The thigh of a robot's folding leg consists of two parallel plates. One block between them must make them act as one. 200 are needed a year.

Measure x from the knee axis towards the hip, which lies at x 435, and y forward from the line between the two.

- The plates' inner faces are 168 mm apart. The plates are 16 mm thick and 152 mm deep. Between x 60 and x 375 they are thinned to 6 mm, except for 16 mm rims along their edges and two 20 mm bands across them, centred at x 154 and x 272.
- Up to 315 N m, half the knee's worst moment, passes from one plate to the other in their plane.
- The bearings in the two plates must stay in line after the leg has been taken apart.
- At full fold the shin lies between the plates. Its axis then runs from the knee 30° behind the thigh's line, and it reaches 52 mm to each side of that axis.
- Forward room ends at y 60; the hip drum has a radius of 76 mm.
- Every kilogram here loads the knee.

The plates can take screws only in their two thick bands, so the block has a 16 mm wall behind each, 118 mm apart. The walls carry the moment as a pair of forces: 315/0.118 = 2,670 N each. Over half the span that bends a 16 x 60 mm wall with 2,670 × 84 = 224 N m, or 23 MPa.

Between them a pocket 54 mm deep leaves 6 mm at the floor and against the plates. That brings 3.6 kg of solid aluminium down to about 1.3 kg.

Each side has four M8 threads, and two 6 mm dowel holes that bring the bearings back into line. Should the screws slip, each dowel sees 94 MPa in shear.

The block sits 15 mm forward of the thigh's line. Centred, its rear edge would come within 47 mm of the folded shin's axis and strike it; now it stays 60 mm away.

Milling from plate suits the open pocket. The sides are drilled in a jig.

The part in FreeCAD (millimetres):

```python
"""Thigh bridge."""

import FreeCAD as App
import Part
from FreeCAD import Vector

PITCH = {2.5: 0.45, 3: 0.5, 4: 0.7, 5: 0.8, 6: 1, 8: 1.25, 10: 1.5, 12: 1.75}
TAP_DRILL = {2.5: 2.05, 3: 2.5, 4: 3.3, 5: 4.2, 6: 5, 8: 6.8, 10: 8.5, 12: 10.2}
LEG_PLATE_X = 84
LEG_DOWEL = (6, 16)
THIGH_BRIDGE = (213, 15, 134, 60)
BRIDGE_WALL = 16


def corners_of(length, width, x=0.0, y=0.0):
    return [(x + i * length / 2, y + j * width / 2) for i in (-1, 1) for j in (-1, 1)]


def holes(shape, z, points, d, depth):
    """Holes sunk into the end face at z, towards the middle of the part."""
    inward = Vector(0, 0, -1 if z > 0 else 1)
    return shape.cut([Part.makeCylinder(d / 2, depth, Vector(x, y, z), inward) for x, y in points])


def dowel_holes(shape, z, points, size):
    """Blind and reamed, for half of a dowel's length."""
    return holes(shape, z, points, size[0], size[1] / 2 + 1)


def tapped(shape, z, points, screw, depth):
    """Blind threads, drilled three pitches deeper."""
    shape = holes(shape, z, points, screw, depth)
    return holes(shape, z, points, TAP_DRILL[screw], depth + 3 * PITCH[screw])


def pocket(shape, corner, length, depth, height, radius):
    """A rounded rectangle, sunk along Y."""
    tool = Part.makeBox(length, depth, height, corner)
    upright = [e for e in tool.Edges if e.BoundBox.YLength > depth / 2]
    return shape.cut(tool.makeFillet(radius, upright))


def bridge_screws(bridge):
    along, forward, length, depth = bridge
    return corners_of(length - BRIDGE_WALL, depth - 24, along, forward)


def bridge_block(bridge, half):
    along, forward, length, depth = bridge
    block = Part.makeBox(length, depth, 2 * half, Vector(along - length / 2, forward - depth / 2, -half))
    corner = Vector(along - length / 2 + BRIDGE_WALL, forward - depth / 2 + 6, -half + 6)
    block = pocket(block, corner, length - 2 * BRIDGE_WALL, depth - 6, 2 * half - 12, 12)
    for z in (half, -half):
        block = tapped(block, z, bridge_screws(bridge), 8, 18)
    return block


def thigh_dowels():
    along, forward, length, depth = THIGH_BRIDGE
    return [(along + way * (length - BRIDGE_WALL) / 2, forward) for way in (1, -1)]


bridge = bridge_block(THIGH_BRIDGE, LEG_PLATE_X)
for side in (1, -1):
    bridge = dowel_holes(bridge, side * LEG_PLATE_X, thigh_dowels(), LEG_DOWEL)

result = bridge.removeSplitter()
Part.show(result)
```
